Two computers sit one above the other in a robot's body, each on a tray between two sheet-metal walls. One tray design must suit both. The datum is the middle of a computer's underside.

Each computer is 150 mm along the walls and 230 mm across, with M4 threads 55 mm along and 90 mm across from the middle. The heavier weighs 3.8 kg. The walls' facing sides are 140 mm from the middle. They have M4 clearance holes 14 mm below the datum, 62 mm to one side along the wall and 98 mm to the other. The lower computer's top is 35 mm under the upper one's tray surface. Air blows through, the robot rattles over sills, and a computer must come out on its tray with an ordinary hex key from outside the walls. 300 a year.

A flat bridge with two turned-down ends does the job, so it is laser-cut and bent from 2 mm aluminium, light and without tooling. It is left bare, as it stays dry and out of sight.

The plate is 280 mm across, wall to wall, and 185 mm long. The 22 mm flanges carry pressed-in M4 nuts opposite the walls' holes. The screws then go in from outside and nobody has to hold a nut. The flanges point down, so they don't shut off the computer, and leave 13 mm above the machine below.

The computer's weight enters at its screws, 50 mm from each wall. For 3.8 kg the plate sags about 0.6 mm at about 8 MPa there, before counting the stiffness of the case, so jolts leave ample margin. Four plain holes take the computer's M4 screws from below.

The part in build123d (millimetres):

```python
"""Computer tray."""

from build123d import *

UP = (0, 0, 1)
LEFT = (1, 0, 0)
BOTH = (1, -1)


def pair(half, middle=0):
    return [middle - half, middle + half]


def grid(xs, ys, zs):
    """Every point with these coordinates; each is a number or a list."""
    xs, ys, zs = (v if isinstance(v, (list, tuple)) else [v] for v in (xs, ys, zs))
    return [(x, y, z) for x in xs for y in ys for z in zs]


CLEAR = {3: 3.4, 4: 4.5, 5: 5.5, 6: 6.6, 8: 9}
CLINCH = {4: (5.4, 7.9, 2), 6: (8.7, 11, 4)}  # shank, body and height of self-clinching nuts
SHEET = 2
FRAME_Y = 140
FRAME_FLANGE = 22
RACK_X = (-185, 0)
RACK_SCREW_X = [-172, -12]
RACK_DROP = 14
PC_X = -110
PC_HOLES = (55, 90)
UNDER = (Align.CENTER, Align.CENTER, Align.MAX)


def seats(points, way):
    """Places at the points, with z along the way."""
    return [Location(Plane(point, z_dir=way)) for point in points]


def drill(points, way, d, deep):
    """Holes into a face that looks along the way."""
    with Locations(seats(points, way)):
        Cylinder(d / 2, deep, align=UNDER, mode=Mode.SUBTRACT)


def bent(points, t):
    """The section of a sheet that lies left of the line through the points, bent to an inside radius of t."""
    line = [Vector(*p) for p in points]
    ways = [(b - a).normalized() for a, b in zip(line, line[1:])]
    lefts = [Vector(-w.Y, w.X) for w in (ways[0], *ways, ways[-1])]
    other = [p + (a + b) * (t / (1 + a.dot(b))) for p, a, b in zip(line, lefts, lefts[1:])]
    with BuildSketch() as sketch:
        Polygon(*[(p.X, p.Y) for p in line + other[::-1]], align=None)
        for near, far, a, b in zip(line[1:], other[1:], ways, ways[1:]):
            for corner, r in zip((far, near) if a.cross(b).Z > 0 else (near, far), (t, 2 * t)):
                fillet(sketch.vertices().sort_by_distance(corner)[0], r)
    return sketch.face()


with BuildPart() as tray:
    section = bent([(FRAME_Y, -FRAME_FLANGE), (FRAME_Y, 0), (-FRAME_Y, 0), (-FRAME_Y, -FRAME_FLANGE)], SHEET)
    extrude(Plane.YZ.offset(RACK_X[0] - PC_X) * section, amount=RACK_X[1] - RACK_X[0], dir=LEFT)
    for s in BOTH:
        drill(grid([x - PC_X for x in RACK_SCREW_X], s * FRAME_Y, -RACK_DROP), (0, s, 0), CLINCH[4][0], SHEET)
    drill(grid(pair(PC_HOLES[0]), pair(PC_HOLES[1]), 0), UP, CLEAR[4], SHEET)

result = tray.part
```
